- Turns a rod's 6.5 mm stroke into an equal stroke of a gripper jaw, at right angles to it.
- Turns on a fixed, hardened 6 mm pin; all sizes count from its axis.
- Rod: a notch 5 mm wide, its centre line moving 3.25 mm either side of the pin's level. The force acts 9.5 to 10 mm from the axis, and the notch's floor lies at 11.6 mm.
- Jaw: the same notch and distances, turned by 90 degrees.
- It works in a window 5.3 mm wide, whose straight sides end 5.35 mm beyond the axis, on the side away from the rod.
- Each notch pushes with up to 267 N, in either direction.
- Greased. Left and right levers should be interchangeable; 10,000 a year in all.

Equal strokes call for equal arms, 10 mm each, swinging 19 degrees either side of square. The outline is symmetrical about its diagonal, so one part serves left and right.

It is a flat shape with straight sides, which suits pressing from steel powder. After sintering the die sizes the tips, hardening follows, and only the bore is ground, to 6.03 mm.

The tips are barrels 4.97 mm across, so they roll and slide in the notches with 0.03 mm of play at every angle. They end flat at 11.2 mm, and as the lever tilts their corners still clear the notch's floor by 0.2 mm. The thickness is 5 mm, for 0.3 mm of side play in the window.

Each arm is 3.4 mm wide behind its tip and widens towards the hub. The worst section, 3 mm from the contact, is 3.8 x 5 mm and sees about 67 MPa. The hub's radius is 4.8 mm, which leaves 1.8 mm round the bore and clears the window's round end.

The model, in FreeCAD:

```python
"""Lever."""

import math
import FreeCAD as App
import Part
from FreeCAD import Vector

EDGE = 0.3
ARM = 10
PIN_D = 6
LEVER_T, HUB_R, NECK_W, NECK_R = 5, 4.8, 3.2, 1
NOTCH_W = 5
RUN = 0.03  # play of ground running fits
TIP_D, TIP_PAST, TIP_R = NOTCH_W - RUN, 1.2, 0.4  # the levers' tips are sized in a die after sintering, within 0.02
SIDES = (1, -1)


def stepped_hole(mouth, steps):
    """The room of a hole that goes in against the z axis of the placement mouth; steps are (diameter, depth)."""
    points = [Vector(0, 0, 0), *[Vector(d / 2, 0, -depth) for d, depth in steps], Vector(0, 0, -steps[-1][1])]
    profile = Part.Face(Part.makePolygon(points + points[:1]))
    room = profile.revolve(Vector(0, 0, 0), Vector(0, 0, 1), 360)
    return room.transformed(mouth.toMatrix())


def sunk(sink, d, depth=0):
    """The steps of a 90 degree countersink."""
    return [(sink, depth), (d, depth + (sink - d) / 2)]


def short_arc(center, radius, start, end):
    """The arc of less than half a turn from start to end."""
    middle = (start + end) * 0.5 - center
    middle.normalize()
    return Part.Arc(start, center + middle * radius, end).toShape()


def lever_outline():
    """A bell crank with equal arms along x and y, each ending in a barrel-shaped tip."""
    neck = (ARM - math.sqrt(TIP_D**2 - NECK_W**2) / 2, NECK_W / 2)
    touch = -math.atan2(neck[1], neck[0]) - math.acos(HUB_R / math.hypot(*neck))
    tip, tip_r = Vector(ARM, 0, 0), TIP_D / 2

    # outer flank, tangent to the hub, and its fillet into the tip
    normal = Vector(math.cos(touch), math.sin(touch), 0)
    along = Vector(-math.sin(touch), math.cos(touch), 0)
    flank = normal * HUB_R
    reach = tip.dot(along) - math.sqrt((tip_r + NECK_R)**2 - (HUB_R + NECK_R - tip.dot(normal))**2)
    outer = normal * (HUB_R + NECK_R) + along * reach
    outer_start = flank + along * reach
    outer_end = tip + (outer - tip) * (tip_r / (tip_r + NECK_R))

    # arc between the arms and its fillet into the tip
    crook, crook_r = Vector(neck[0], neck[0], 0), neck[0] - neck[1]
    to_tip = tip - crook
    distance = to_tip.Length
    to_tip.normalize()
    reach = (distance**2 + (crook_r - NECK_R)**2 - (tip_r + NECK_R)**2) / (2 * distance)
    offset = math.sqrt((crook_r - NECK_R)**2 - reach**2)
    inner = crook + to_tip * reach + to_tip.cross(Vector(0, 0, 1)) * offset
    inner_start = tip + (inner - tip) * (tip_r / (tip_r + NECK_R))
    inner_end = crook + (inner - crook) * (crook_r / (crook_r - NECK_R))

    # rounded corners at the end of the tip
    end_x = ARM + TIP_PAST
    corner_y = math.sqrt((tip_r - TIP_R)**2 - (TIP_PAST - TIP_R)**2)
    low = Vector(end_x - TIP_R, -corner_y, 0)
    high = Vector(end_x - TIP_R, corner_y, 0)
    low_start = tip + (low - tip) * (tip_r / (tip_r - TIP_R))
    high_end = tip + (high - tip) * (tip_r / (tip_r - TIP_R))
    low_end = Vector(end_x, -corner_y, 0)
    high_start = Vector(end_x, corner_y, 0)

    arm = [
        Part.LineSegment(flank, outer_start).toShape(),
        short_arc(outer, NECK_R, outer_start, outer_end),
        short_arc(tip, tip_r, outer_end, low_start),
        short_arc(low, TIP_R, low_start, low_end),
        Part.LineSegment(low_end, high_start).toShape(),
        short_arc(high, TIP_R, high_start, high_end),
        short_arc(tip, tip_r, high_end, inner_start),
        short_arc(inner, NECK_R, inner_start, inner_end),
    ]
    other_arm = [edge.mirror(Vector(0, 0, 0), Vector(1, -1, 0)) for edge in reversed(arm)]
    between = short_arc(crook, crook_r, inner_end, Vector(inner_end.y, inner_end.x, 0))
    hub = short_arc(Vector(0, 0, 0), HUB_R, Vector(flank.y, flank.x, 0), flank)
    return Part.Face(Part.Wire([*arm, between, *other_arm, hub]))


def lever_blank(stock=0.0):
    """The lever; stock is what the bore's wall keeps for grinding, and at 0 the bore is finished."""
    lever = lever_outline().translated(Vector(0, 0, -LEVER_T / 2)).extrude(Vector(0, 0, LEVER_T))
    bore = PIN_D + RUN - 2 * stock
    for side in SIDES:
        turn = App.Rotation(Vector(0, 1, 0), 0 if side > 0 else 180)
        mouth = App.Placement(Vector(0, 0, side * LEVER_T / 2), turn)
        lever = lever.cut(stepped_hole(mouth, [*sunk(PIN_D + 2 * EDGE, bore), (bore, LEVER_T / 2)]))
    return lever


result = lever_blank()
Part.show(result)
```
